A robot carriage reaches round a fixed deck, and this spacer joins its lower bar to the plate above. Distances run from the track's centre line and, lengthwise, from the spacer's own middle. The bar's top and the plate's underside are 36 mm apart. Four M10 screws pass from the plate into the bar at 329 and 375 out, ±36 along. Two 8 mm dowels line up all three parts at 352 out, ±36 along. Inboard, grease tubes reach out to 270; the plate ends at 415. One spacer may carry 2.2 kN downward and 4 kN sideways. Each carriage has four, which must not twist the plate: 600 a year.

Both faces are seats, so the piece is milled all over from 6061-T6, and the four of one carriage are faced to the same height. Otherwise the plate would twist when its screws are tightened and load the guides. It runs from 275 to 388 out, which leaves 5 mm to the grease tubes and covers both rows of screws, and it is 118 long. A solid block of this size weighs 1.3 kg, so I don't pocket it. Four M10 screws at about 25 kN each hold 12 kN by friction at 0.12, three times the sideways load. The dowels keep the place when the carriage is taken apart, and their holes are reamed together with plate and bar. The seats are masked when the rest is anodised.

CAD program (CadQuery, mm):

```python
"""Riser. x counts from the track's middle."""

import cadquery as cq

SIDES = (-1, 1)
CLEAR = {4: 4.5, 5: 5.5, 6: 6.6, 8: 9, 10: 11, 12: 13.5, 16: 17.5}
DOWEL_D = 8
BEAM_H = 170
BEAM_Z = 80
BEAM_TOP = BEAM_Z + BEAM_H
LAND_H = 1
BED_Z = BEAM_TOP + LAND_H
GUIDE_H = 36
PLATE_T = 40
PLATE_TOP = 387
PLATE_Z = PLATE_TOP - PLATE_T
BAR_T = 24
BAR_Z = BED_Z + GUIDE_H
RISER_L = 118
RISER_IN = 275
RISER_OUT = 388
RISER_H = PLATE_Z - BAR_Z - BAR_T
RISER_SCREWS = [(x, s * 36) for x in (329, 375) for s in SIDES]
RISER_DOWELS = [(352, s * 36) for s in SIDES]

result = (
    cq.Workplane("XY")
    .box(RISER_OUT - RISER_IN, RISER_L, RISER_H, centered=(False, True, False))
    .translate((RISER_IN, 0, 0))
    .faces(">Z")
    .workplane(origin=(0, 0, 0))
    .pushPoints(RISER_SCREWS)
    .hole(CLEAR[10])
    .faces(">Z")
    .workplane(origin=(0, 0, 0))
    .pushPoints(RISER_DOWELS)
    .hole(DOWEL_D)
)
```
